- What it does: with its twin, forms the walls of the outermost section of a camera arm.
- Datum: the top corner at the joint flange; the top edge runs straight from there.
- Joint flange: 114 mm deep, square to the top edge.
- Head plate: 64 mm wide, at 270 mm along the top edge, meeting it at an inside angle of 75 deg.
- Lower edge: continues the arm's lower line, from 112 mm deep at the flange, closing on the top edge at 15 deg.
- Strips 42 mm wide join the two walls above and below. The section is one rigid unit; its flange is bolted to the steel arm.
- A camera cable is tied along the top, at 60 and 175 mm.
- Load: 48 N at the camera, 350 mm from the flange, from any side.
- This section rides about 0.9 m from the tilt axis, without a counterweight.
- Yearly need: 4.

Mass this far out costs the drive torque, while the load is small: 48 N x 0.35 m = 17 N m. I choose 3 mm aluminium 6061-T6, laser-cut. A plate weighs about 0.13 kg. In steel the pair would be 0.49 kg heavier and would ask another 4 N m of the tilt drive. Welding softens the alloy beside the seams, but with the walls 42 mm apart the stress stays at a few N/mm2. The bolted flange keeps this section separate, so no seam has to join aluminium to steel.

The outline tapers from 112 mm to about 44 mm at the head plate, as the bending moment does.

Two triangular windows lighten the plate and do a second job. They leave a band 21 to 27 mm deep under the top edge, and they lie beneath the two cable ties. Each tie can thus pass through the walls and round the top instead of round the whole truss. Their corners are rounded to 4 mm.

The part in build123d (millimetres):

```python
"""Tip truss side.

x runs along the arm's tilt axis and y away from it. The brief's datum, the top corner at the joint flange,
lies at (311, 890); from there the top edge runs toward -x and rises at 15 deg.
"""

from math import cos, radians, sin, tan
from build123d import *

ARM_X = 830
KNEE_R = 259
KNEE_ANGLE = 32
APEX_R = 850
TRUSS_T, CHORD_ANGLE, TAIL_R, JOINT_AT, JOINT_DEPTH, JOINT_T = 3, 15, 578, 147, 114, (6, 8)
TIP_WINDOWS = [[(100, 919), (194, 899), (225, 845)], [(226, 887), (291, 874), (277, 812)]]
HEAD_T = 8
CAMERA_FLAT = 36
PAD = (40, (-55, 46), 6)
HEAD_X = CAMERA_FLAT + PAD[2]
UP = (0, 0, 1)


def polar(r, angle):
    return r * cos(radians(angle)), r * sin(radians(angle))


def facing(at, z_dir, x_dir=None):
    return Plane(at, x_dir=x_dir, z_dir=z_dir).location


def polygon(corners):
    """A sketch through corners; a third number rounds that corner."""
    with BuildSketch() as sketch:
        Polygon(*[c[:2] for c in corners], align=None)
        for x, y, radius in (c for c in corners if len(c) == 3):
            fillet(sketch.vertices().sort_by_distance((x, y, 0))[0], radius)
    return sketch.sketch


def drill(drillings):
    """Takes the holes out of the part that is being built."""
    tools = []
    for hole in drillings:
        r, tip = hole.d / 2, hole.drill / 2
        mouth = [(r, 0)]
        if hole.counterbore:
            mouth = [(hole.counterbore[0] / 2, 0), (hole.counterbore[0] / 2, hole.counterbore[1]), (r, hole.counterbore[1])]
        if hole.countersink:
            mouth = [(hole.countersink / 2, 0), (r, hole.countersink / 2 - r)]
        floor = [(0, hole.depth)]
        if hole.blind:
            floor = [(tip, hole.depth), (tip, hole.drilled)] * (hole.kind != "plain") + [(0, hole.drilled + tip / tan(radians(59)))]
        section = Face(Wire.make_polygon([(x, 0, z) for x, z in [(0, 0), *mouth, (r, hole.depth), *floor]]))
        tools.append(Solid.revolve(section, 360, Axis.Z).moved(facing(hole.at, hole.along)))
    if tools:
        add(tools, mode=Mode.SUBTRACT)


def plate(outline, thickness, drillings=(), windows=()):
    """A piece that is cut from plate, then drilled."""
    with BuildPart() as part:
        extrude(outline, thickness, dir=UP)
        for window in windows:
            extrude(window, thickness, dir=UP, mode=Mode.SUBTRACT)
        drill(drillings)
    return part.part


ALONG, DEEP = Vector(polar(1, 180 - CHORD_ANGLE)), Vector(polar(1, 270 - CHORD_ANGLE))  # along the top chord to the head, and down from it


def on_tube(r):
    return Vector(ARM_X - (r - KNEE_R) * tan(radians(KNEE_ANGLE)), r)


def chord(along, deep=0):
    return on_tube(APEX_R) + ALONG * along + DEEP * deep


TAIL = on_tube(TAIL_R) + Vector(4, 0)
KEEL = (chord(JOINT_AT, JOINT_DEPTH) - TAIL).normalized()  # along the bottom chord
HEAD_BACK = HEAD_X + HEAD_T
TIP_START = JOINT_AT + JOINT_T[1]
TIP_END = (on_tube(APEX_R).X - HEAD_BACK) / cos(radians(CHORD_ANGLE))


def keel_at(along):
    return TAIL + KEEL * ((chord(along) - TAIL).dot(ALONG) / KEEL.dot(ALONG))


def keel_x(x):
    return TAIL + KEEL * ((x - TAIL.X) / KEEL.X)


def corner(point, *radius):
    return point.X, point.Y, *radius


def windows(triangles):
    return [polygon([(*point, 4) for point in triangle]) for triangle in triangles]


result = plate(polygon([corner(chord(TIP_START)), corner(chord(TIP_END)), corner(keel_x(HEAD_BACK)), corner(keel_at(TIP_START))]), TRUSS_T, windows=windows(TIP_WINDOWS))
```
